Behind the sprayer a 14 mm hose leaves through four rollers. I need the frame that holds them. The datum is the top of the cross tube it bolts to, on the centre line; the M8 bolts are 40 mm left and right.

Two level rollers, 24 mm thick, turn on pins 164 mm long with M5 ends. Their axes are 65 mm behind the datum, 18 and 58 mm up. Two upright rollers stand 29 mm behind it and 62 mm to each side, on pins with M5 ends. A bridge, its underside 78 mm up, holds their tops. It slips over the frame's outside and is screwed on with M5, 29 mm behind, 28 and 56 mm up.

Handle tubes leave 184 mm of width. The hose pulls with up to 105 N, downward or to either side, always wet and often gritty. Thirty a year.

The hose would soon rub through a coating, so this is bare 304 sheet, 2 mm thick, laser-cut and folded twice into a U. Its cheeks are 164 mm apart inside, the length of the level pins, which tie them together. Outside it measures 168 mm, and the bridge still fits between the handle tubes.

The hose may drop steeply over the lower roller, whose back is 77 mm behind the datum. The floor runs on to 85 mm, and its edge would scrape the hose. So the floor is cut away there, 132 mm wide and open to the rear.

The pins get 5.5 mm holes. The bridge's screws come from outside, where no nut can be held, so the cheeks have 6.4 mm holes for clinch nuts, of the hardened kind for stainless sheet. The cheeks' upper front corners are cut off at a slant.

The model, in CadQuery:

```python
"""Guide frame. x is across, y forward and z up; the brief's datum lies at (0, -165, 310)."""

import cadquery as cq

SIDES = (-1, 1)
CLEAR = {3: 3.4, 4: 4.5, 5: 5.5, 6: 6.6, 8: 9, 12: 12.5, 18: 18.5}
CLINCH_HOLE = {4: 5.4, 5: 6.4, 6: 8.7}
RAIL = 30
RAIL_Z = 295
RAIL_TOP = RAIL_Z + RAIL / 2
CROSS_Y = -165
SHEET = 2
GUIDE_IN, GUIDE_REAR, GUIDE_FRONT, GUIDE_TOP, GUIDE_FLOOR = 82, -250, -150, 388, RAIL_TOP + SHEET
LONG_ROLLER_Y, LONG_ROLLER_Z, SIDE_ROLLER_X, SIDE_ROLLER_Y = -230, (328, 368), 62, -194
BRIDGE_W = 28
BRIDGE_SCREW_Z = (338, 366)
GUIDE_BOLT_X = 40


def block(x0, x1, y0, y1, z0, z1):
    return cq.Workplane("XY", origin=(x0, y0, z0)).box(x1 - x0, y1 - y0, z1 - z0, centered=False)


def bend_radius(t):
    return t


x = GUIDE_IN + SHEET
r = bend_radius(SHEET)

# Sheet bent up into a channel
channel = block(-x, x, GUIDE_REAR, GUIDE_FRONT, RAIL_TOP, GUIDE_TOP - 4).edges("|Y and <Z").fillet(r + SHEET)
inside = block(-GUIDE_IN, GUIDE_IN, GUIDE_REAR, GUIDE_FRONT, GUIDE_FLOOR, GUIDE_TOP).edges("|Y and <Z").fillet(r)

front_corners = (
    cq.Workplane("YZ", origin=(-x, 0, 0))
    .polyline([(GUIDE_FRONT, 335), (GUIDE_FRONT, GUIDE_TOP), (SIDE_ROLLER_Y + BRIDGE_W / 2, GUIDE_TOP)])
    .close()
    .extrude(2 * x)
)
floor_notch = block(-66, 66, GUIDE_REAR - 10, SIDE_ROLLER_Y - 16, RAIL_TOP, GUIDE_FLOOR).edges("|Z").fillet(8)


def side_holes(d, centres):
    return cq.Workplane("YZ", origin=(-x, 0, 0)).pushPoints(centres).circle(d / 2).extrude(2 * x)


def floor_holes(d, centres):
    return cq.Workplane("XY", origin=(0, 0, RAIL_TOP)).pushPoints(centres).circle(d / 2).extrude(SHEET)


result = (
    channel.cut(inside)
    .cut(front_corners)
    .cut(floor_notch)
    .cut(side_holes(CLEAR[5], [(LONG_ROLLER_Y, z) for z in LONG_ROLLER_Z]))
    .cut(side_holes(CLINCH_HOLE[5], [(SIDE_ROLLER_Y, z) for z in BRIDGE_SCREW_Z]))
    .cut(floor_holes(CLEAR[5], [(s * SIDE_ROLLER_X, SIDE_ROLLER_Y) for s in SIDES]))
    .cut(floor_holes(CLEAR[8], [(s * GUIDE_BOLT_X, CROSS_Y) for s in SIDES]))
)
```
